This soft cover scrubs the pool under a cleaning robot, and it is the part that wears. The owner has to change it by hand, without tools, while its spindle stays in the robot.

Interfaces, in mm; z from the spindle's middle, angles about its axis:
- Spindle: radius 20, z ±131. It is open: only ten 3 mm discs, at z ±15.25, ±45.75, ±76.25, ±106.75 and ±129.5, and the edges of four webs, at 0°, 90°, 180° and 270°, reach that radius.
- Ten buttons in line at 270°, 27 pitch: stem 3, head 4.6, 2 of room under the head.
- Four 3 mm pegs on the 180° side, 14 from the axis toward 90°, at z −106.75, −45.75, 15.25 and 76.25.
- Vee notches 2.5 deep in the discs' rims at 45°, 225° and 315°.
- Pool floor 41.5 from the axis; nearest fixed parts 45.5.

It turns at about 116 rpm, both ways, and can see 1.4 N m in a jam. It must not scratch liner or tile. Chlorinated water; 30,000 a year, spares apart.

The spindle stays in its bearings, so a closed tube can't be slid on. The skin is a 2 mm sleeve, slit along one seam, that wraps round. Ten ears, five from each edge in turn, button on over the stems. Four holes over the pegs place it first, and three vee ribs inside take the torque, so the buttons only hold it shut.

TPE is soft enough for liner and for pulling over the button heads. Fins reach 43.5 mm from the axis, 2 mm past the floor, so they always wipe it and bend. They are 21 mm wide, except where the sleeve's ends cut them short, and taper from 2.2 to 1.6 mm. Every other row is shifted by half a pitch, so the next row wipes what one leaves, except across the seam: the rows beside it stand alike, and the row after them wipes the rest.

There is a row every 20°, except at the seam, where a thumb needs room: 17 in all. The skin is moulded curled, between four jaws that flex the soft fins as they open.

The model, in CadQuery:

```python
"""Brush skin."""

import cadquery as cq

BRUSH_LENGTH, BRUSH_R, CORE_R, SKIN = 262, 43.5, 20, 2
FIN_ROWS, FIN_PITCH, FIN_WIDTH, FIN_ROOT, FIN_TIP = 18, 30.5, 21, 2.2, 1.6
KEY_ANGLES, KEY_DEPTH = (45, 225, 315), 2.5  # inside the skin
PEG_D, PEGS = 3, [(14, k * FIN_PITCH) for k in (-3.5, -1.5, 0.5, 2.5)]  # y, z on the core; they locate the skin
SEAM_ROW, SKIN_GAP = 13, 1  # the seam takes the place of this row of fins, so that a thumb reaches its buttons; it is drawn at the bottom
EARS = 10
EAR_PITCH = 27
EAR_WIDTH = 10
EAR_REACH = 4.5


def brush_key(out, angle):
    """A vee rib along the core, out to a radius."""
    tip = CORE_R - KEY_DEPTH
    return (
        cq.Workplane("XY", origin=(0, 0, -BRUSH_LENGTH / 2))
        .polyline([(tip, 0), (out, 1.1 * (tip - out)), (out, 1.1 * (out - tip))])
        .close()
        .extrude(BRUSH_LENGTH)
        .rotate((0, 0, 0), (0, 0, 1), angle)
    )


def ears():
    """Each ear's place along the seam, and the way it points."""
    return [((k - (EARS - 1) / 2) * EAR_PITCH, (-1) ** k) for k in range(EARS)]


def fin_row(row):
    """The fins of one row, in place on the skin; every other row is shifted by half a pitch."""
    half, height = BRUSH_LENGTH / 2, BRUSH_R - CORE_R - SKIN
    section = [(-1, -FIN_ROOT / 2), (height, -FIN_TIP / 2), (height, FIN_TIP / 2), (-1, FIN_ROOT / 2)]
    middles = [(k - row % 2 / 2) * FIN_PITCH for k in range(-4, 5 + row % 2)]
    fins = []
    for z in middles:
        start, end = max(z - FIN_WIDTH / 2, -half), min(z + FIN_WIDTH / 2, half)
        fin = cq.Workplane("XY", origin=(CORE_R + SKIN, 0, start)).polyline(section).close().extrude(end - start)
        fins.append(fin.rotate((0, 0, 0), (0, 0, 1), (row + 0.5) * 360 / FIN_ROWS).val())
    return fins


def skin_seam():
    """A slit along the skin, which goes round each ear."""
    depth = (CORE_R - 2, CORE_R + SKIN + 1)
    plane = cq.Workplane("XZ", origin=(0, -depth[0], 0))

    def ear(z, way, grow, root):
        tip = way * (EAR_REACH + grow)
        return (
            plane.center((root + tip) / 2, z)
            .rect(abs(tip - root), EAR_WIDTH + 2 * grow)
            .extrude(depth[1] - depth[0])
            .edges("|Y and >X" if way > 0 else "|Y and <X")
            .fillet(3 + grow)
        )

    slit = plane.rect(SKIN_GAP, BRUSH_LENGTH).extrude(depth[1] - depth[0])
    for z, way in ears():
        slit = slit.union(ear(z, way, SKIN_GAP, 0)).cut(ear(z, way, 0, -way * SKIN_GAP))
    return slit


def make_brush_skin():
    """Open along a seam, it wraps round the core, and its ears button onto it; so it is changed with the brush in place."""
    root = CORE_R + SKIN
    fins = [fin for row in range(FIN_ROWS) if row != SEAM_ROW for fin in fin_row(row)]
    skin = (
        cq.Workplane("XY")
        .circle(root)
        .circle(CORE_R)
        .extrude(BRUSH_LENGTH / 2, both=True)
        .union(cq.Workplane("XY").newObject(fins))
    )
    for angle in KEY_ANGLES:
        skin = skin.union(brush_key(CORE_R + 0.5, angle))

    ear_holes = cq.Workplane("XZ").pushPoints([(0, z) for z, _ in ears()]).circle(PEG_D / 2).extrude(root + 0.2)
    peg_holes = cq.Workplane("YZ").pushPoints(PEGS).circle(PEG_D / 2).extrude(1 - CORE_R)
    return skin.cut(skin_seam()).cut(ear_holes).cut(peg_holes)


result = make_brush_skin()
```
